Silvered copper contacts in a 12 kV SF6 load switch would burn if the arc stood on them. Each fixed contact therefore gets a sacrificial piece on the edge where the moving blades enter and leave.

- Seat: the flat edge of a copper plate 8 mm thick, parallel to the blade's centreline. The plate's edges are rounded by 1.5 mm, which leaves 5 mm of flat.
- Along the blade the edge starts 62 mm from the rotor's axis and, after a rounded corner, its flat at 64 mm. An insulating cover begins at 86 mm on some of the contacts.
- Two blades pass, one on each side of the plate. Their own arcing ends span 76 to 84 mm from the axis and rest 6.4 mm apart. The piece must spread them to 8 mm without a step, against about 100 N each.
- Contact speed is about 4 m/s, an estimate still to be tested.
- Duty: breaking 630 A, closing onto 63 kA peak; 5,000 switching and 3,000 earthing operations.
- With the switch open, the piece faces the blades across the gas gap at up to 75 kV.
- Yearly quantity: 24,000.

Arc and impact decide the material: tungsten-copper, whose tungsten resists burning while the copper carries the current. It is pressed from tungsten powder, sintered and infiltrated with copper. The press gives the wedge its shape, which matters at 24,000 a year in a material that is slow to machine.

The tip is 24 mm long, so it fills the edge from 62 to 86 mm and lies under the whole width of the blades' arcing ends. It is brazed on and stands 8 mm off the plate.

At the root it is 8 mm thick, level with the copper, so the blades slide on without a step. Their arcing ends, 30 mm wide, bridge the groove 1.5 mm wide that the plate's rounded edge leaves. From there both sides taper at 10° to a nose 5.4 mm thick, which enters the 6.4 mm between the blades with 0.5 mm to spare on each side. Without friction the slope asks only 100 × tan 10° = 18 N per blade.

The nose edges have 2 mm radii. In plan the corners are rounded by 7 mm at the inner end and 3 mm at the outer, because a sharp corner would concentrate the field across the open gap. Cut straight through the sloping sides, these corners alone would leave the edges round both ends sharp and nearly square. The 2 mm radius of the nose edges therefore runs on round both ends to the seat. It leaves the sides flat from 64 to 84 mm, just as far out as the blades' arcing ends reach; a larger one would take support from under them.

The part in FreeCAD (millimetres):

```python
"""Arc tip. Its wedge parts the blades as they enter; its corners are rounded for the field across the open gap.

x runs outward along the blade and starts 62 mm from the rotor's axis; y runs off the seat, and z across the plate from its middle.
"""

from math import radians, tan

import FreeCAD as App
import Part
from FreeCAD import Vector

CONTACT_T = 8
TIP_L = 24
TIP_W = 8
TIP_WEDGE = 10


root, land = CONTACT_T / 2, 0.5
nose, foot = [root - (y - land) * tan(radians(TIP_WEDGE)) for y in (TIP_W, 0)]

# The slopes first run on to the seat, so that each side has one smooth edge to round
section = [(0, -foot), (TIP_W, -nose), (TIP_W, nose), (0, foot), (0, -foot)]
wedge = Part.Face(Part.makePolygon([Vector(0, y, z) for y, z in section])).extrude(Vector(TIP_L, 0, 0))
plan = Part.makeBox(TIP_L, TIP_W, 4 * root, Vector(0, 0, -2 * root))
for x, radius in ((TIP_L, 3), (0, 7)):
    corner = Vector(x, TIP_W, 0)
    plan = plan.makeFillet(radius, [e for e in plan.Edges if e.CenterOfMass.distanceToPoint(corner) < 0.01])

# Nose and both ends are rounded in one run on each side; the seat's edges stay as they are
tip = wedge.common(plan)
tip = tip.makeFillet(2, [e for e in tip.Edges if abs(e.CenterOfMass.z) > 0.01 and e.CenterOfMass.y > 0.01])

# The land at the root, level with the copper
level = Part.makeBox(2 * TIP_L, 2 * TIP_W, CONTACT_T, Vector(-TIP_L / 2, -TIP_W / 2, -root))
tip = tip.common(level).removeSplitter()

result = tip
Part.show(result)
```
